A video transmitter of 33.5 x 33.5 x 13 mm stands on edge between two side plates 20.3 mm apart, gives off up to 8 W, and needs a cover over its upper edge that also bears the 6.3 N weight of an upturned quadcopter. From the transmitter's centre, in mm aft and mm up, M2 screws pass through the plates into the transmitter at (±12.75, 12.75), and others are to hold the cover at (-26.25, 14.25) and (5.25, 12.75). A USB-C socket in the upper edge at -6.25 must take a 12.35 x 6.5 mm plug, a camera lead loops up to 21.5 just ahead of the transmitter, and antenna leads leave behind; 600 are needed a year.

Heat settles most of this piece. It is printed in ASA, which stands warmth better than PLA, and it is open wherever air can pass: an intake in the sloping front and two windows in the roof, all 12.6 mm wide. The front roof window is 13.6 mm long and centred over the USB socket, so the plug goes in with the hood on.

The side walls are 3.5 mm thick, which fills the space between transmitter and side plates and gives M2 inserts enough depth. The transmitter's own screws pass through 2.2 mm holes.

The roof is 1.8 mm thick. If the upturned craft stands on the 3.7 mm bar between the windows, 6.3 N over a 13.3 mm span gives 21 N mm and about 10 MPa. Under the roof there is room for the camera lead's loop, and the lower part of the back is open for the antenna leads. The hood is printed on its roof.

The part in FreeCAD (millimetres):

```python
"""Hood. x runs across, y aft and z up; the transmitter's centre is at y = 39.75, z = 27.25."""

import FreeCAD as App
import Part
from FreeCAD import Vector

M2_CLEAR = 2.2
INSERT_D = 3
LEAD_IN = 0.4
PRINT_PLAY = 0.3
CAMERA_W = 20
POD_HALF = (CAMERA_W + PRINT_PLAY) / 2
SLIT_W = 1.8
VTX_CENTRE, VTX_SIZE, VTX_T, VTX_PITCH = (39.75, 27.25), 33.5, 13, 25.5  # 25.5 x 25.5 M2 mount
VTX_HALF = (VTX_T + PRINT_PLAY) / 2  # half the width of its room in the hood
VTX_SCREWS = [(VTX_CENTRE[0] + i * VTX_PITCH / 2, VTX_CENTRE[1] + k * VTX_PITCH / 2) for i, k in ((-1, -1), (-1, 1), (1, 1))]  # low front, high front, high rear
USB_Y = 33.5
USB_ROOM = 13.6
HOOD_SCREW = (13.5, 41.5)
FIN_SCREW = (45, 40)
HOOD_TOP, HOOD_WAIST, HOOD_BOTTOM, HOOD_TOP_HALF, HOOD_WINDOW_W = 54, 44.5, 36, 9.2, 12.6
HOOD_SLOPE = (9, 43), (22.3, HOOD_TOP)
HOOD_PROFILE = [(10, 38.5), *HOOD_SLOPE, (57.5, HOOD_TOP), (57.5, HOOD_BOTTOM), (19, HOOD_BOTTOM), (16.5, 38.5)]
HOOD_WINDOWS, HOOD_SLIT = [(USB_Y - USB_ROOM / 2, USB_Y + USB_ROOM / 2), (44, 54.5)], ((32, 47.5), (44, 47.5))
HOOD_INTAKE = (4.5, 15.3)  # up the slope
HOOD_ROOM = [(11.5, 30), (11, 42.3), (20, 49.8), (28, 49.8), (28, 52.2), (55.7, 52.2), (55.7, 47), (60, 47), (60, 30)]


def outline(points):
    """A closed polygon."""
    return Part.Face(Part.makePolygon(points + points[:1]))


def extrude_x(points, half):
    """A (y, z) profile, extruded by half to each side of x = 0."""
    return outline([Vector(-half, y, z) for y, z in points]).extrude(Vector(2 * half, 0, 0))


def extrude_y(points, half):
    """An (x, z) profile, extruded by half to each side of y = 0."""
    return outline([Vector(x, -half, z) for x, z in points]).extrude(Vector(0, 2 * half, 0))


def both_sides(half):
    return half + [(-x, y) for x, y in reversed(half)]


def slot(ends, width, half):
    """A level slot with round ends, through the part along x."""
    (front, z), (back, _) = ends
    r = width / 2
    a, b = Vector(-half, front, z - r), Vector(-half, back, z - r)
    c, d = Vector(-half, back, z + r), Vector(-half, front, z + r)
    wire = Part.Wire([
        Part.LineSegment(a, b).toShape(),
        Part.Arc(b, Vector(-half, back + r, z), c).toShape(),
        Part.LineSegment(c, d).toShape(),
        Part.Arc(d, Vector(-half, front - r, z), a).toShape(),
    ])
    return Part.Face(wire).extrude(Vector(2 * half, 0, 0))


def window(front, back):
    """A window with rounded corners, cut down from z = 0."""
    depth = HOOD_TOP - HOOD_WAIST
    box = Part.makeBox(HOOD_WINDOW_W, back - front, depth, Vector(-HOOD_WINDOW_W / 2, front, -depth))
    return box.makeFillet(0.8, [e for e in box.Edges if e.BoundBox.ZLength > depth / 2])


def transmitter_mouth():
    """The lead-in of the transmitter's room, which runs along +z from the origin."""
    return extrude_y(both_sides([(VTX_HALF + LEAD_IN, 0), (VTX_HALF, LEAD_IN)]), 2 * VTX_SIZE)


foot, brow = (Vector(0, *point) for point in HOOD_SLOPE)
hood = extrude_x(HOOD_PROFILE, POD_HALF)
hood = hood.common(extrude_y(both_sides([(POD_HALF, 0), (POD_HALF, HOOD_WAIST), (HOOD_TOP_HALF, HOOD_TOP)]), 100)).removeSplitter()
hood = hood.makeChamfer(0.5, [e for e in hood.Edges if e.CenterOfMass.z > HOOD_TOP - 0.01])
hood = hood.cut(extrude_x(HOOD_ROOM, VTX_HALF))
hood = hood.cut(transmitter_mouth().translated(Vector(0, 0, HOOD_BOTTOM)))

top = App.Placement(Vector(0, 0, HOOD_TOP), App.Rotation())
slope = App.Placement(foot, App.Rotation(Vector(0, 1, 0), brow - foot))
for face, windows in ((top, HOOD_WINDOWS), (slope, [HOOD_INTAKE])):
    for front, back in windows:
        hood = hood.cut(window(front, back).transformed(face.toMatrix()))

hood = hood.cut(slot(HOOD_SLIT, SLIT_W, POD_HALF))
for y, z in VTX_SCREWS[1:]:
    hood = hood.cut(Part.makeCylinder(M2_CLEAR / 2, 2 * POD_HALF, Vector(-POD_HALF, y, z), Vector(1, 0, 0)))
for x in (VTX_HALF, -POD_HALF):
    for y, z in (HOOD_SCREW, FIN_SCREW):
        hood = hood.cut(Part.makeCylinder(INSERT_D / 2, POD_HALF - VTX_HALF, Vector(x, y, z), Vector(1, 0, 0)))

result = hood.removeSplitter()
Part.show(result)
```
